- Job: hold a magnet array close to the steel plate beside one wheel of a wall-climbing crawler. Seen from the wheel, the hull's nearer end is on the left.
- Datum: floor under the hull's middle; x runs toward that end.
- Hull: flat underside 40 mm high as far as x = 129, then rising at 45°. M4 screws enter from below at x = 44 and 138, 5.5 mm inside the hull's flank. The second clamps against a 7 mm sleeve whose lower face is 45 mm high.
- Array: 63 long, 18 high, 22 wide, centred at x = 91; its lower corners are bevelled at 25°. It must lie within 6.5 mm of the plate. A 1 mm plate closes its pocket.
- Wear strip below: 0.6 thick, face 4.5 mm high, 38 mm flat, then 25° ramps. One M3 screw on each ramp, 20.5 mm up from the bend.
- The tyre turns 3 mm outside the flank.
- Load: 400 N toward the plate. Wet.
- 120 a year.

Every tenth of a millimetre under the array costs pull, so the material there is only 0.7 mm thick. Aluminium 6061 doesn't shunt the field, and at 120 a year it is milled from 30 mm plate.

The pocket opens toward the wheel. Its floor copies the array's 25° bevels, so the array can't go in upside down. The array is bonded to the pocket's back, where 400 N over about 1,050 mm² is 0.4 MPa of shear. The pull acts 11 mm in front of that face, and 4,400 N mm over a section modulus of about 3,100 mm³ adds 1.4 MPa of tension at the bond's top edge. A structural epoxy carries both. A separate hollow above saves mass and leaves a 2 mm rib; one recess takes the closing plate over both.

The underside follows the wear strip. Its M3 threads are beyond the pocket's ends, where there is depth for 5.2 mm of thread. The outer M4 head clamps a 4 mm land against the sleeve, so it pulls square and not on the 45° slope. There the shoe keeps 0.3 mm of play, and a round relief clears the hull's edge. The outline is an arc of 73 mm radius, with a coved foot that stands 5 mm out from the 24 mm body on the inner side.

The part in OpenSCAD (millimetres):

```openscad
/*
Shoe B. For the left front and the right rear wheel.

The origin is on the floor under the hull's middle, in the plane of the hull's flank; y is the height and z points to the wheel.
Shoe A is drawn first, with the hull's nearer end toward +x. The mirror at the end turns it into shoe B, whose nearer end is toward -x,
so the brief's x is -x in the result.
*/

$fn = 96;
FINE = 360; // facets of the large circles
eps = 0.01;

WHEEL_D = 150;
AXLE_Z = WHEEL_D / 2;
PITCH = [[2.5, 0.45], [3, 0.5], [4, 0.7], [5, 0.8], [6, 1]]; // ISO coarse threads
CLEARANCE = [[2.5, 2.9], [3, 3.4], [4, 4.5], [5, 5.5], [6, 6.4]];
SKID_THREAD = 5.2;
HULL_X = 164; // half length and half width; the tail is like the nose
HULL_Y = 79;
BELLY_Z = 40;
BELLY_X = HULL_X - AXLE_Z + BELLY_Z;
BAY_R = 8.5; // radius of the relief for the hull's edge
SHOE_BOLT_Y = 73.5;
HEAD_BORE = 7.5;
SHOE_X = 91;
SHOE_R = 73;
SHOE_T = 24;
SHOE_SCREWS = [[SHOE_X - 47, 28], [SHOE_X + 47, 41]]; // x and height of the head's seat
SHOE_SLEEVE_Z = 45;
SLOPE_PLAY = 0.3;
SHOE_STEP_R = 50; // round recess in the inner face
SHOE_STEP = 3;
COVE_R = 8; // blend into the hull's slope
COVE_H = 5;
COVE_START = 8;
SOLE_Z = 4.5; // the skid's wear face clears a weld of 3 by 1 with the tyres pressed in
SOLE_KNEE = 19; // half its flat
RAMP = 25; // its ramps' angle
SKID_T = 0.6;
SKID_BEND = 1;
SKID_SCREW = 20.5;
MAGNET_L = 63;
MAGNET_T = 18;
MAGNET_W = 22;
MAGNET_PLAY = 0.1;
SHOE_SKIN = 0.7;
POCKET_R = 3.2;
SHOE_RIB = 2;
HOLLOW_L = 82;
HOLLOW_DEPTH = 20;
MAGNET_COVER_T = 1;
SLEEVE_D = 7;

function polar(radius, degrees) = radius * [cos(degrees), sin(degrees)];

// A hole down from the origin.
module drilled(d, depth) {
    translate([0, 0, -depth])
        cylinder(d = d, h = depth + eps);
}

// How deep the tap drill goes under a thread of that depth.
function core_depth(d, depth) = round(10 * (depth + 1.5 * lookup(d, PITCH) + 0.15)) / 10;

// A blind thread down from the origin.
module tapped(d, depth) {
    drilled(d, depth);
    drilled(d - lookup(d, PITCH), core_depth(d, depth));
}

// A convex polygon with all corners rounded.
module rounded(points, radius) {
    offset(r = radius)
        offset(delta = -radius)
            polygon(points);
}

// Corners of the +x half, and their mirror image before them.
function both_ends(points) = concat(
    [for (i = [len(points) - 1 : -1 : 0]) [-points[i][0], points[i][1]]],
    points
);

// The skid's wear face and ramps, moved in by the rise, and cut off at a length and a height.
function sole_corners(rise, length, top) =
    let (knee = SOLE_KNEE - rise * tan(RAMP / 2), floor_y = SOLE_Z + rise)
    [for (p = both_ends([
        [knee, floor_y],
        [length / 2, floor_y + (length / 2 - knee) * tan(RAMP)],
        [length / 2, top]
    ])) [SHOE_X + p[0], p[1]]];

module shoe_outline() {
    difference() {
        intersection() {
            translate([SHOE_X, AXLE_Z])
                circle(SHOE_R, $fn = FINE);
            polygon([
                [0, 0], [2 * HULL_X, 0], [2 * HULL_X, AXLE_Z - 1], [HULL_X - 1 + SLOPE_PLAY, AXLE_Z - 1],
                [BELLY_X + SLOPE_PLAY, BELLY_Z], [0, BELLY_Z]
            ]);
            rounded(sole_corners(SKID_T, 2 * SHOE_R + 2, WHEEL_D), 2 * SKID_BEND);
        }
        translate([BELLY_X, BELLY_Z] + polar(BAY_R - 0.5, 112.5)) // relief for the hull's edge
            circle(BAY_R);
    }
}

POCKET_RISE = SKID_T + SHOE_SKIN;
POCKET_TOP = SOLE_Z + POCKET_RISE + MAGNET_T + 2 * MAGNET_PLAY;

module magnet_pocket() {
    rounded(sole_corners(POCKET_RISE, MAGNET_L + 2 * MAGNET_PLAY, POCKET_TOP), POCKET_R);
}

module shoe_hollow() {
    length = HOLLOW_L - 2 * SHOE_RIB;
    height = BELLY_Z - POCKET_TOP - 2 * SHOE_RIB;
    translate([SHOE_X, BELLY_Z - SHOE_RIB - height / 2])
        offset(r = POCKET_R)
            square([length - 2 * POCKET_R, height - 2 * POCKET_R], center = true);
}

module cover_seat() {
    rounded(sole_corners(POCKET_RISE, HOLLOW_L, BELLY_Z - SHOE_RIB), POCKET_R);
}

// A place on a ramp of the skid, from the middle of its wear face with z up; it looks out of the shoe.
module on_ramp(side, along, rise = 0) {
    translate([side * SOLE_KNEE, 0, 0])
        rotate([0, -side * RAMP, 0])
            translate([side * along, 0, rise])
                rotate([180, 0, 0])
                    children();
}

module skid_holes() {
    translate([SHOE_X, SOLE_Z, -SHOE_T / 2])
        rotate([-90, 0, 0])
            for (side = [-1, 1])
                on_ramp(side, SKID_SCREW, SKID_T)
                    tapped(3, SKID_THREAD);
}

// A bar along the hull's slope, with a hollow flank that runs out into the inner face.
module cove() {
    translate([BELLY_X + SLOPE_PLAY, BELLY_Z, 0])
        rotate([0, 0, 45]) // x runs up the hull's slope
            translate([COVE_START, 0, 0])
                rotate([90, 0, 90])
                    linear_extrude(SHOE_R)
                        difference() {
                            translate([-COVE_R, -SHOE_T - COVE_H])
                                square([COVE_R + 1, COVE_H + 1]);
                            translate([-COVE_R, -SHOE_T - COVE_R])
                                circle(COVE_R);
                        }
}

module shoe_body() {
    intersection() {
        translate([0, 0, -SHOE_T - COVE_H - 1])
            linear_extrude(SHOE_T + COVE_H + 1)
                shoe_outline();
        union() {
            translate([0, 0, -SHOE_T])
                cube([2 * HULL_X, WHEEL_D, SHOE_T + 1]);
            cove();
        }
    }
}

// Cuts a sketch into the face at z = 0.
module pocket(depth) {
    translate([0, 0, -depth])
        linear_extrude(depth + eps)
            children();
}

// For the left rear and the right front wheel.
module shoe_a() {
    difference() {
        shoe_body();

        pocket(MAGNET_COVER_T) cover_seat();
        pocket(MAGNET_COVER_T + MAGNET_W) magnet_pocket();
        pocket(HOLLOW_DEPTH) shoe_hollow();

        translate([SHOE_X, AXLE_Z, -SHOE_T - eps])
            cylinder(r = SHOE_STEP_R, h = SHOE_STEP + eps, $fn = FINE);

        for (screw = SHOE_SCREWS)
            translate([screw[0], 0, SHOE_BOLT_Y - HULL_Y])
                rotate([90, 0, 0]) {
                    drilled(HEAD_BORE, screw[1]);
                    drilled(lookup(4, CLEARANCE), AXLE_Z);
                }

        translate([SHOE_SCREWS[1][0], AXLE_Z, SHOE_BOLT_Y - HULL_Y])
            rotate([-90, 0, 0])
                drilled(SLEEVE_D, AXLE_Z - SHOE_SLEEVE_Z);

        skid_holes();
    }
}

mirror([1, 0, 0])
    shoe_a();
```
